A robot's eyes are windows in a black, curved face mask, lit by a flat display about 15 mm behind; this part must turn the display's pixels into evenly glowing shapes. Heights count from the head's pitch axis, and x from its middle. Each eye is 17 mm wide and 40 high, centred at x ±30, height 101; the brows above them reach out to x ±47.5 and up to height 139. The display's housing covers x ±50 and heights 72 to 138; its 4-inch picture is smaller, 102 mm from corner to corner. The mask's inner face is curved both ways, and the part lies against it. From height 155 upward a lidar looks out and must stay free. Indoor use, 500 a year.

Even light needs a scattering sheet close behind the windows and well ahead of the display, so the part follows the mask's inner face with only a 0.1 mm gap for adhesive. Held flat, it would touch the mask only at the sides, stand off by some 10 mm behind the eyes and let their edges blur.

I mould it in opal, blue-tinted polycarbonate. Moulding gives the double curve exactly, with the same thickness behind both eyes, and so the same brightness; a sheet drawn over a form would thin unevenly. The wall is 1.7 mm.

One piece covers both eyes and both brows: 104 mm wide, from height 76 to 144, with 8 mm corners. That leaves at least 4.5 mm round every window for adhesive, and keeps 11 mm below the lidar's view. It has no holes or bosses, which would show as shadows.

The 4-inch display is too small for the brows. Eyes and brows together span 95 x 58 mm, or 111 mm from corner to corner, and a 4-inch picture has only 102 mm; so parts of the brows lie beyond it and glow more dimly. I therefore ask the display's designer for one whose picture covers at least x ±47.5 and heights 81 to 139, drawn brighter toward its edges; a 4.7-inch picture in 16:9, 104 x 58.5 mm, does so. It must also be thinner: the 4-inch housing, 8 mm thick, already comes within about 2 mm of the guide at its sides, and one as thick but 120 mm wide, as is common with 5-inch displays, would strike the mask. A housing up to 110 mm wide and 5 mm thick, between heights 77 and 143, clears mask and guide by 2 mm. Its two screws must be M3x6: the 4-inch display's M3x8 reach 4.6 mm beyond the 3.4 mm sheet of the head frame, and would press on the thinner display's panel. The guide is drawn to suit this display.

The part in CadQuery (millimetres):

```python
"""Eye light guide. Spreads the display's light behind the mask's eyes."""

import math
import cadquery as cq

BOTH = (1, -1)
LEAD = 0.5  # how far the room inside a skin runs past the seam and an open end
WALL, BOND = 2.5, 0.1  # shells
SHUT_DRAFT = 3  # of a shell where steel shuts on steel
MASK_WALL = 1.7
EYE_GUIDE = (-52, 52, 76, 144, 8)
# height, the ends in x, the depths in y, and the front's and back's roundness
HEAD_SKIN = [(-22, -45, 45, -74, 30, 3.1, 2.3), (-10, -56, 56, -82, 50, 3, 2.3), (10, -68, 68, -89, 68, 2.8, 2.3), (57, -81, 81, -96, 88, 2.7, 2.3), (115, -87, 87, -100, 98, 2.7, 2.3),
             (165, -84, 84, -94, 94, 2.6, 2.3), (198, -65, 65, -73, 73, 2.4, 2.3), (214, -38, 38, -44, 44, 2.2, 2.2), (220, -8, 8, -9, 9, 2, 2)]
HEAD_SEAM = 6  # the head's depths count from it
FAR = 500


def even(rows, count):
    """Rows at even steps, on curves that pass through the given ones and never overshoot them."""
    steps = [math.hypot(b[0] - a[0], max(abs(v - u) for u, v in zip(a[1:5], b[1:5]))) for a, b in zip(rows, rows[1:])]
    rates = [[(v - u) / h for u, v in zip(a, b)] for a, b, h in zip(rows, rows[1:], steps)]
    slopes = [rates[0], *([2 * p * q / (p + q) if p * q > 0 else 0 for p, q in zip(a, b)] for a, b in zip(rates, rates[1:])), rates[-1]]
    run, out = [sum(steps[:k]) for k in range(len(steps) + 1)], []
    for s in (run[-1] * i / (count - 1) for i in range(count)):
        k = min(sum(r <= s for r in run), len(steps)) - 1
        t, h = (s - run[k]) / steps[k], steps[k]
        out.append([(1 + 2 * t) * (1 - t) ** 2 * a + t * (1 - t) ** 2 * h * p + t * t * (3 - 2 * t) * b + t * t * (t - 1) * h * q
                    for a, b, p, q in zip(rows[k], rows[k + 1], slopes[k], slopes[k + 1])])
    return out


def inset_rows(rows, wall):
    """Even rows, drawn in by a wall; they then run past the open low end."""
    stations, fine = even(rows, 2 * len(rows) + 4), even(rows, 900)
    z0, z1 = rows[0][0], rows[-1][0]
    low, high = z0 - LEAD, z1 - wall
    for row in stations:
        row[0] = low + (row[0] - z0) * (high - low) / (z1 - z0)
        near = [(f, math.sqrt(max(wall**2 - (f[0] - row[0]) ** 2, 0))) for f in fine if abs(f[0] - row[0]) <= wall + 1e-6]
        row[1:5] = [way * max(way * f[i] + inset for f, inset in near) for i, way in zip(range(1, 5), BOTH * 2)]
    return stations


def arch(row, tilt=0, count=16):
    """One row as a closed arch that stands on the seam, and leans in from it by the draft."""
    z, ends, depth, full = row[0], row[1:3], LEAD - row[3], row[5]
    lean, points = depth * math.tan(math.radians(SHUT_DRAFT)), []
    for k in range(count + 1):
        u, v = math.cos(math.pi * k / count), math.sin(math.pi * k / count)
        r = (abs(u) ** full + abs(v) ** full) ** (-1 / full)
        along = (abs(ends[u > 0]) - lean * r * v) * r * u
        points.append(cq.Vector(along, LEAD - depth * r * v, z + tilt * lean * r * v))
    ways = [cq.Vector(-lean, -s * depth, s * tilt * lean) * (math.pi / count) for s in BOTH]
    curve = cq.Edge.makeSpline(points, tangents=ways, parameters=list(range(count + 1)), scale=False)
    return cq.Wire.assembleEdges([curve, cq.Edge.makeLine(curve.endPoint(), curve.startPoint())])


def head_skin(wall):
    """The room inside the head's front, which reaches past the seam; its shut top has draft."""
    stations = inset_rows(HEAD_SKIN, wall)
    tilts = [-max(1 - k / 4, 0) for k in reversed(range(len(stations)))]
    skin = cq.Solid.makeLoft([arch(row, tilt) for row, tilt in zip(stations, tilts)])
    return cq.Workplane(obj=skin).translate((0, HEAD_SEAM, 0))


def lining(layer, wall=0.0):
    """The head's outer face, drawn in past the clear visor that covers the mask (layer 0, the mask's front), or past the mask too (layer 1, this part's front)."""
    return head_skin(WALL + BOND + layer * (MASK_WALL + BOND) + wall)


x0, x1, z0, z1, radius = EYE_GUIDE

result = (
    cq.Workplane("XZ")
    .center((x0 + x1) / 2, (z0 + z1) / 2)
    .rect(x1 - x0, z1 - z0)
    .extrude(FAR)
    .edges("|Y")
    .fillet(radius)
    .intersect(lining(1))
    .cut(lining(1, MASK_WALL))
)
```
